- The driven wheel in each foot of a 0.4 kg toy robot; two per robot, 120,000 a year.
- Datum: outer face of the gear case, on the axle's axis.
- Axle: steel, necked to 1.8 mm and knurled, standing 4.3 mm out of the case. The wheel must stop at a repeatable place on it without rubbing on the case.
- Tyre: soft rubber, 22 mm outside, 2 mm thick and 4.8 mm wide when fitted. It is stretched on, and must creep neither round the wheel nor off either side.
- Torque: 15 N mm running, 35 N mm at peak, in both directions.
- The wheel's opening in the foot's floor ends 5.9 mm from the datum.
- Used on household floors, with dust and hair.

A stretched tyre held by friction alone would depend on dust and on how the rubber ages, so I key it. Twelve cogs, 2.4 mm wide and 0.7 mm high, stand on an 18 mm rim. They start from one face and the other in turn and end at the middle. At peak they share 35 / 9 = 3.9 N round the rim, and their inner ends stop the tyre from moving to either side. Each set also draws freely from its own half of a mould parted at mid-width.

The body is ABS: a 1.4 mm rim and a 4.6 mm hub on a 1.4 mm web, so no section is thick enough to sink. The bore is 1.77 mm, a press fit on the knurl, and blind. The wheel goes on until the axle meets the bore's floor, 3.8 mm in, which sets it 0.5 mm off the case with no gauge.

The model, in CadQuery:

```python
"""Drive wheel. It is pressed on until the axle meets the floor of its bore.
z runs outward along the axle from the middle of the gear case; the datum, the case's outer face, is at z = CASE_HALF."""

import math
import cadquery as cq

DRAFT = 1
GRIP = 0.03
LEAD_IN = 0.35
WHEEL_D = 22
WHEEL_Z = (9.8, 14.6)
TYRE_T = 2
COGS = 6
COG = (2.4, 0.7)
AXLE_END = 1.8
CASE_HALF = 9.3


def slope(degrees):
    return math.tan(math.radians(degrees))


def turned(profile):
    """A solid of revolution about z from (radius, z) corners."""
    return cq.Workplane("XZ").polyline(profile).close().revolve(360, (0, 0), (0, 1))


AXLE_Z = (-CASE_HALF, WHEEL_Z[1] - 1)


def spoked(d, z0, z1):
    """A rim and a hub on a central web, drafted both ways from it."""
    middle, lean, r = (z0 + z1) / 2, slope(DRAFT) * (z1 - z0) / 2, d / 2
    half = [(0, z1), (2.3, z1), (2.3 + lean, middle + 0.7), (r - 1.4 - 2 * lean, middle + 0.7), (r - 1.4 - lean, z1), (r - lean, z1)]
    return turned([*[(x, 2 * middle - z) for x, z in half], (r, middle), *half[::-1]])


def cogs():
    """They reach from one face and the other in turn to the middle of the rim, and so key the tyre round and sideways."""
    (wide, high), r, middle = COG, WHEEL_D / 2 - TYRE_T, sum(WHEEL_Z) / 2
    solids = []
    for side, face in enumerate(WHEEL_Z):
        lean = slope(DRAFT) * abs(face - middle)
        cog = (
            cq.Workplane("XY", origin=(r + (high - 1) / 2, 0, middle))
            .rect(high + 1, wide)
            .workplane(offset=face - middle)
            .rect(high + 1 - 2 * lean, wide - 2 * lean)
            .loft(ruled=True)
        )
        solids += [cog.rotate((0, 0, 0), (0, 0, 1), 360 * (k + side / 2) / COGS) for k in range(COGS)]
    return solids


wheel = spoked(WHEEL_D - 2 * TYRE_T, *WHEEL_Z)
for cog in cogs():
    wheel = wheel.union(cog)

bore_r = (AXLE_END - GRIP) / 2
bore = turned([
    (0, WHEEL_Z[0] - 0.1),
    (bore_r + LEAD_IN + 0.1, WHEEL_Z[0] - 0.1),
    (bore_r, WHEEL_Z[0] + LEAD_IN),
    (bore_r, AXLE_Z[1]),
    (0, AXLE_Z[1]),
])

result = wheel.cut(bore)
```
